Behind the thrust bearings of an electric cylinder, a cover must hold their outer rings and seal the turning shaft. Positions run forward from the housing's rear end, which only the shaft may stand out of because a drive bolts on there. The housing is threaded M100x1.5 for the first 27 mm, then relieved to 100.6 mm up to 31 mm, where the 90 mm bearing bore begins. An M8 set screw with a brass tip, in the housing's wall at 16 mm, locks the cover. The bearings' outer rings, 90 mm outside with 1.2 mm chamfers and 79 mm inside, begin at 35 mm. The shaft is 38 mm where the seal (38 x 52 x 7 mm) runs, and carries a 58 mm lock nut from 12 to 30 mm. When the cylinder pushes, the bearings press on the cover with 46 kN. It must come out for service; 600 a year, IP54.

The outer rings must be clamped while the lock nut spins freely behind them, which makes the cover a cup. It is turned from C45, 35 mm long, with its rear face flush with the housing.

The M100x1.5 thread takes the 46 kN, and the housing's set screw bears on it to keep the cover from working loose. Ahead of it a 6 mm nose, 89.8 mm outside, enters the bearing bore and presses only on the outer ring: 46,000 / 1,125 mm² = 41 MPa between the chamfers. The pocket is 78 mm wide and leaves 10 mm all round the lock nut.

The floor is 10 mm thick. The seal presses into it from the rear, 7 mm deep, against a lip with a 44 mm bore. Two 6 mm holes, 76 mm apart, take a pin spanner; they are 6 mm deep and leave 4 mm of floor.

CAD program (build123d, mm):

```python
"""Bearing cover."""

import math
from build123d import *

EDGE = 0.5
FINE = 1.5
SPIGOT_L = 5
BEARING_OD = 90
STACK_Z = 30
COVER_THREAD, COVER_NOSE, COVER_POCKET, COVER_WALL = 100, 6, 78, 10
SEAL_OD, SEAL_W = 52, 7
SPANNER_D, SPANNER_DEPTH, SPANNER_PITCH = 6, 6, 76  # holes for a pin spanner
LAND_D = 38
BASE = (Align.CENTER, Align.CENTER, Align.MIN)


def polar(radius, angle):
    return radius * math.cos(math.radians(angle)), radius * math.sin(math.radians(angle))


def outline(profile):
    """The corners (radius, z, radius of the arc that ends there) of a turned profile.
    It is given anticlockwise as (diameter, z), with a third size for a chamfer or, if negative, a fillet; or (diameter, z, 0, radius) to end an arc."""
    points, out = [Vector(p[0] / 2, p[1]) for p in profile], []
    for k, (p, given) in enumerate(zip(points, profile)):
        edge, arc = (*given[2:], 0, 0)[:2]
        if not edge:
            out.append((p.X, p.Y, arc))
            continue
        back, on = (points[k - 1] - p).normalized(), (points[(k + 1) % len(points)] - p).normalized()
        a, b = p + back * abs(edge), p + on * abs(edge)
        out += [(a.X, a.Y, 0), (b.X, b.Y, math.copysign(edge, on.cross(back).Z) if edge < 0 else 0)]
    return out


def section(profile):
    """The sketch of a turned profile, to be revolved about Z."""
    corners = outline(profile)
    with BuildSketch(Plane.XZ) as sketch:
        with BuildLine():
            for a, b in zip(corners[-1:] + corners, corners):
                RadiusArc(a[:2], b[:2], -b[2]) if b[2] else Line(a[:2], b[:2])
        make_face()
    return sketch.sketch


COVER_L = STACK_Z + SPIGOT_L
BEARING_COVER = [
    (SEAL_OD, 0, EDGE), (COVER_THREAD, 0, FINE), (COVER_THREAD, COVER_L - COVER_NOSE, FINE), (BEARING_OD - 0.2, COVER_L - COVER_NOSE), (BEARING_OD - 0.2, COVER_L, EDGE),
    (COVER_POCKET, COVER_L, EDGE), (COVER_POCKET, COVER_WALL), (LAND_D + 6, COVER_WALL, EDGE), (LAND_D + 6, SEAL_W, EDGE), (SEAL_OD, SEAL_W)]
COVER_HOLES = [polar(SPANNER_PITCH / 2, angle) for angle in (0, 180)]

with BuildPart() as cover:
    revolve(section(BEARING_COVER), axis=Axis.Z)
    with Locations(*COVER_HOLES):
        Cylinder(SPANNER_D / 2, SPANNER_DEPTH, align=BASE, mode=Mode.SUBTRACT)

result = cover.part
```
